When a wooden robot lifts its arms, a link on each side tips its head back.

- One end turns on a pin in the arm, the other on a rod through the head. Both journals are 2.5 mm across, parallel and 48.7 mm apart.
- Room along the journals: 3.5 mm at the pin, between arm and collar, and 3.25 mm at the rod, between spacer and collar. Beside the arm, the pin tapers from 3 mm to its 2.5 mm over the first 0.3 mm. The link must keep some end play in both.
- It swings freely, with no bearings or grease, a few dozen times a day.
- Load: 33 N of pull when a finger presses on the tray; far less in normal use.
- It is in full view, among other flat wooden pieces.
- Quantity: 60,000 a year, at very low cost.

Plywood 2.5 mm thick fits both gaps, leaving 0.88 mm of end play at the pin, where the link's hole meets the taper 0.12 mm from the arm, and 0.75 mm at the rod. It is cut by laser like the wood around it.

The holes are 2.8 mm, so a 2.5 mm journal turns freely in dry wood. The link is 11.5 mm wide with round ends, which leaves 4.35 mm of wood at each side of a hole.

It is bent by 33 degrees at mid-length, in two legs of 25.4 mm. The bend puts the middle 7.2 mm off the line of pull, so 33 N bends it with 238 N mm. Over a section of 11.5 × 2.5 mm that gives 4.3 MPa, and the direct pull adds 1.1. The link could be narrower for strength alone.

The model, in build123d:

```python
"""Link."""

from math import cos, radians, sin
from build123d import *

PLY = 2.5  # basswood craft plywood
RUN_PLAY = 0.3
LINK_LEG = 25.4
LINK_BEND = 33
LINK_W = 11.5
LINK_L = 2 * LINK_LEG * cos(radians(LINK_BEND / 2))
JOURNAL_D = 2.5


def polar(centre, radius, angle):
    return centre[0] + radius * cos(radians(angle)), centre[1] + radius * sin(radians(angle))


def outline(*points):
    """A polygon; a third number rounds that corner."""
    with BuildSketch() as sketch:
        with BuildLine():
            Polyline(*[p[:2] for p in points], close=True)
        make_face()
        for x, y, radius in (p for p in points if len(p) == 3):
            fillet(sketch.vertices().sort_by_distance((x, y, 0))[0], radius)
    return sketch.sketch


knee = polar((0, 0), LINK_LEG, LINK_BEND / 2)
half, mitre = LINK_W / 2, LINK_W / 2 / cos(radians(LINK_BEND / 2))
ends = (0, 0), (LINK_L, 0)
with BuildPart() as part:
    with BuildSketch():
        add(outline(polar(ends[0], half, LINK_BEND / 2 - 90), (knee[0], knee[1] - mitre), polar(ends[1], half, -LINK_BEND / 2 - 90),
                    polar(ends[1], half, 90 - LINK_BEND / 2), (knee[0], knee[1] + mitre, 5), polar(ends[0], half, 90 + LINK_BEND / 2)))
        with Locations(*ends):
            Circle(half)
            Circle((JOURNAL_D + RUN_PLAY) / 2, mode=Mode.SUBTRACT)
    extrude(amount=PLY)

result = part.part
```
